Two of these per drone, 12,000 a year, pass the wing loads into a foam fuselage, one on each side, 30 mm from the centreline. Stations are from the nose, heights from the ground line. A 7.9 mm wing joiner crosses at station 281, height 99, and pushes up with 38 N in a hard pull-up. The wing's retaining clip, here 6.4 mm high and 2.2 mm thick, comes through centred at height 99 with its rear face at station 299; its barb stands 1.4 mm further back and must catch behind this part. Wing leads need 15 × 6 mm from station 321, height 94. An equipment deck 1.5 mm thick has its underside at height 48 and 14 mm tabs at stations 311 and 387. The fuselage offers two 4 mm locating pegs at height 44, stations 261 and 372. The foam above reaches height 110 at station 256, 113 at 281 and 106 at 346.

Foam alone would crush under the joiner, so a thin, stiff sheet has to spread 38 N. Plywood of 1.5 mm does it: the bearing stress is 38 / (8 × 1.5) = 3.2 MPa. Above the 8.2 mm hole 3.4 mm of wood is left, and its two shear planes see 3.7 MPa. Laser cutting gives every hole in one setting, so joiner, clip and deck stay in register.

The plate is 66.5 mm high at the wing, with its upper corners sloped to stay inside the foam. A low arm runs back to station 396 for the rear deck tab. The clip's slot ends at station 299, so the barb hooks over its rear edge, and it starts at 294.9, which gives the clip room to bend. The deck slots are 0.2 mm larger than the tabs. A window of 74 × 33.6 mm removes wood from the middle and leaves an 8 mm post at each end. Two 4 mm holes fit the pegs, which locate it for gluing.

The model, in OpenSCAD:

```openscad
// Side plate. In its own plane: x is the station, y the height.

$fn = 96;

WALL = 3.4;
THIN_PLY = 1.5;
PEG_D = 4;
CENTRE_Z = 90.5;
SPAR_Y = 281;
SPAR_Z = 99;
JOINER_D = 8;
CLIP_Y = 299;
CLIP_T = 2.2;
CLIP_W = 7;
CLIP_BARB = 1.4;
ROOT_WAY = [321, 336, 94, 100];  // for the plugs
SIDE_PLATE = [256, 346, 40, 106.5];  // from, to, bottom, top
PLATE_ARM = [396, 53.5];  // end and top of the arm that carries the deck
PLATE_PEGS = [[261, 44], [372, 44]];
DECK_Z = 48;
DECK_TABS = [311, 387];
TAB_L = 14;

// The slot that the wing's clip passes, with room for it to bend: from, to, bottom, top.
CLIP_WAY = [
    CLIP_Y - CLIP_T - CLIP_BARB - 0.5, CLIP_Y,
    SPAR_Z - CLIP_W / 2 - 0.3, SPAR_Z + CLIP_W / 2 + 0.3
];

module side_plate_outline() {
    y0 = SIDE_PLATE[0];
    y1 = SIDE_PLATE[1];
    low = SIDE_PLATE[2];
    high = SIDE_PLATE[3];
    end = PLATE_ARM[0];
    arm = PLATE_ARM[1];
    polygon([
        [y0, low], [end, low], [end, arm], [y1, arm],
        [y1, high - 5], [y1 - 30, high], [y0 + 14, high], [y0, high - 5]
    ]);
}

// way: from, to, bottom, top
module window(way) {
    translate([way[0], way[2]])
        square([way[1] - way[0], way[3] - way[2]]);
}

module rounded_window(way, r) {
    offset(r = r)
        window([way[0] + r, way[1] - r, way[2] + r, way[3] - r]);
}

linear_extrude(height = THIN_PLY)
    difference() {
        side_plate_outline();
        translate([SPAR_Y, SPAR_Z])
            circle(d = JOINER_D + 0.2);
        for (p = PLATE_PEGS)
            translate(p)
                circle(d = PEG_D);
        rounded_window([SIDE_PLATE[0] + 8, SIDE_PLATE[1] - 8, PLATE_ARM[1], CENTRE_Z - WALL], 6);
        window(CLIP_WAY);
        window(ROOT_WAY);
        for (y = DECK_TABS)
            window([y - TAB_L / 2 - 0.1, y + TAB_L / 2 + 0.1, DECK_Z - 0.1, DECK_Z + THIN_PLY + 0.1]);
    }
```
